- Job: a bulkhead in the nose of a 21 kg drone's pod. It stiffens the shell just behind the front landing legs and carries two electronic units.
- Datum: the pod's centre line, x across and z up.
- Shell inside at this station: about 214 mm wide, reaching 102 mm above the datum and 72 mm below. The upper shell is a lift-off canopy.
- Front face: the nose piece's flange is bonded round the lower rim. It brings in up to 152 N from a hard landing.
- Radio, 70 wide x 56 high, on the aft face, centred at z 0. Computer, 70 x 44, on the front face, centred at z 34. Each has two M3 threads at x ±25.
- Looms pass at about x ±76, z 22. Cooling air from 960 mm² of inlets must flow through.
- Damp air, -10 to 40 °C. 60 a year.

The frame has to hold the shell's shape, carry two light units and let air past, all at low weight. I laser-cut it from 4 mm birch plywood, which bonds well along the lower rim and needs no tool, and varnish it against damp.

The outline follows the shell with a thin glue gap, 0.075 mm, along the bonded lower rim. That would be too tight under the canopy, which has to lift off: from 20 to -10 °C its ASA shell shrinks by about 0.3 mm a side (107 mm x 0.00009 x 30) and the plywood hardly at all, so the canopy would bind on the frame. From 1 mm below z 0 upward, the edge is therefore drawn back to clear the canopy by 1 mm, of which frost leaves about 0.7 mm. Two slots, 116 x 32 mm below and 96 x 30 mm above, open about 6,200 mm², so the frame doesn't throttle 960 mm² of inlets. They leave an 89 mm high band across the middle for the units. Two 28 mm holes at x ±76 take the looms.

Four 3.4 mm holes at x ±25, z 0 and 34 pass the units' screws. Because the units are offset in height, each one's screw heads stay clear of the other's case on the opposite face.

The part in CadQuery (millimetres):

```python
"""Gear frame, drawn flat: x across and y up from the pod's centre line (y is the brief's z); z runs forward from the aft face."""

import math
import cadquery as cq

BOND = 0.15  # glue line
DRAFT = 3
SIDES = (1, -1)  # port, starboard
CLEAR = {2.2: 2.6, 2.5: 2.9, 3: 3.4, 4: 4.5, 5: 5.5}  # clearance holes, ISO 273 medium
POD_ROWS = [
    (-616, 9, 9, 9, 2, 0), (-596, 36, 31, 21, 2.1, 0.3), (-560, 61, 55, 34, 2.2, 0.7), (-500, 83, 80, 47, 2.3, 1),
    (-420, 99, 97, 61, 2.4, 1), (-330, 108, 104, 73, 2.5, 1), (-190, 112, 103, 85, 2.9, 1), (0, 111, 97, 91, 4, 1),
    (170, 105, 87, 91, 3.8, 1), (330, 91, 67, 85, 2.8, 1), (420, 77, 62, 74, 2.3, 0.6), (490, 61, 59, 59, 2, 0), (510, 55, 58, 53, 2, 0)]
CHINE = [(1, 0), (0.998, 0.16), (0.99, 0.32), (0.95, 0.46), (0.87, 0.6), (0.77, 0.745), (0.675, 0.875), (0.56, 0.96), (0.39, 0.99), (0.2, 0.998), (0, 1)]
POD_WALL = 1.4
FRAME_THICK = 4
CANOPY_CLEAR = 1  # the lift-off canopy shrinks 0.3 a side in frost
GEAR_FRAME_Y = -320
RADIO_Z = 0
COMPUTER_Z = 34
UNIT_SCREW_X = 25


def table(rows, y, blunt=40):
    """The row at y, on curves that pass through the given rows without overshoot and close round at the nose."""
    along = lambda v: math.sqrt(max(v - rows[0][0] + 1.5, 0) * (v - rows[0][0] + 2 * blunt))
    us = [along(r[0]) for r in rows]
    k = min(max(sum(u <= along(y) for u in us) - 1, 0), len(rows) - 2)
    rate = lambda j, i: (rows[j + 1][i] - rows[j][i]) / (us[j + 1] - us[j])

    def slope(j, i):
        p, q = rate(max(j - 1, 0), i), rate(min(j, len(rows) - 2), i)
        return 2 * p * q / (p + q) if p * q > 0 else 0

    h = us[k + 1] - us[k]
    t = (along(y) - us[k]) / h
    return [(1 + 2 * t) * (1 - t) ** 2 * rows[k][i] + t * (1 - t) ** 2 * h * slope(k, i) + t * t * (3 - 2 * t) * rows[k + 1][i] + t * t * (t - 1) * h * slope(k + 1, i) for i in range(1, len(rows[0]))]


def quarter(fullness, count=10):
    """A quarter of a unit superellipse, from (1, 0) to (0, 1)."""
    turns = [math.pi / 2 * (k / count + 0.04 * math.sin(2 * math.pi * k / count)) for k in range(count + 1)]
    return [(math.cos(t) / r, math.sin(t) / r) for t in turns for r in [(abs(math.cos(t)) ** fullness + math.sin(t) ** fullness) ** (1 / fullness)]]


def drafted(unit, half, high):
    """A half section from rim to rim: across, and away from the parting plane."""
    side = [(u * (half - v * high * math.tan(math.radians(DRAFT))), v * high) for u, v in unit]
    return side + [(-u, v) for u, v in side[-2::-1]]


def crown(y):
    half, high, _, fullness, _ = table(POD_ROWS, y)
    return drafted(quarter(fullness), half, high)


def belly(y):
    half, _, deep, _, chine = table(POD_ROWS, y)
    return drafted([(u * f, v * f) for u, v in CHINE for f in [chine + (1 - chine) / math.hypot(u, v)]], half, deep)


def inset(outline, y, wall):
    """The half section at y, a wall's thickness inside the skin."""
    if not wall:
        return outline(y)
    here, ahead, behind = outline(y), outline(y - 0.25), outline(y + 0.25)
    curve, points = smooth(here), []
    for k, (u, v) in enumerate(here):
        way = curve.tangentAt(k, mode="parameter")
        slope = ((behind[k][1] - ahead[k][1]) * way.x - (behind[k][0] - ahead[k][0]) * way.y) * 2
        points.append((u - way.y * wall * math.hypot(1, slope), v and v + way.x * wall * math.hypot(1, slope)))
    return points


def fitted(outline, y0, y1, wall):
    """The half section that fits inside the skin all the way from y0 to y1."""
    first, second = inset(outline, y0, wall), inset(outline, y1, wall)
    middle = ((first[0][0] + first[-1][0]) / 2, 0)
    return [min(pair, key=lambda p: math.dist(p, middle)) for pair in zip(first, second)]


def smooth(points):
    return cq.Edge.makeSpline([cq.Vector(*p) for p in points], parameters=list(range(len(points))))


def frame_outline(y, thick, gap=BOND / 2):
    """The room in the pod for a frame whose aft face is at y, with that gap inside the shell."""
    upper, lower = (fitted(outline, y - thick, y, POD_WALL + gap) for outline in (crown, belly))
    rim = min(upper[0][0], lower[0][0])
    return cq.Wire.assembleEdges([smooth([(rim, 0), *((u, side * v) for u, v in half[1:-1]), (-rim, 0)]) for side, half in zip(SIDES, (upper, lower))])


outline = frame_outline(GEAR_FRAME_Y, FRAME_THICK)
clear = frame_outline(GEAR_FRAME_Y, FRAME_THICK, CANOPY_CLEAR)

frame = (
    cq.Workplane("XY")
    .add(outline)
    .toPending()
    .extrude(FRAME_THICK)
    .moveTo(0, 100 - CANOPY_CLEAR)
    .rect(300, 200)
    .cutThruAll()  # leaves the bonded rim, to just below the seam
    .union(cq.Workplane("XY").add(clear).toPending().extrude(FRAME_THICK))  # the edge under the canopy
    .pushPoints([(0, -46)])
    .slot2D(116, 32)
    .cutThruAll()
    .pushPoints([(0, 74)])
    .slot2D(96, 30)
    .cutThruAll()
    .pushPoints([(76, 22), (-76, 22)])
    .circle(14)
    .cutThruAll()  # cable ways
    .pushPoints([(side * UNIT_SCREW_X, z) for side in SIDES for z in (RADIO_Z, COMPUTER_Z)])
    .circle(CLEAR[3] / 2)
    .cutThruAll()
)

result = frame
```
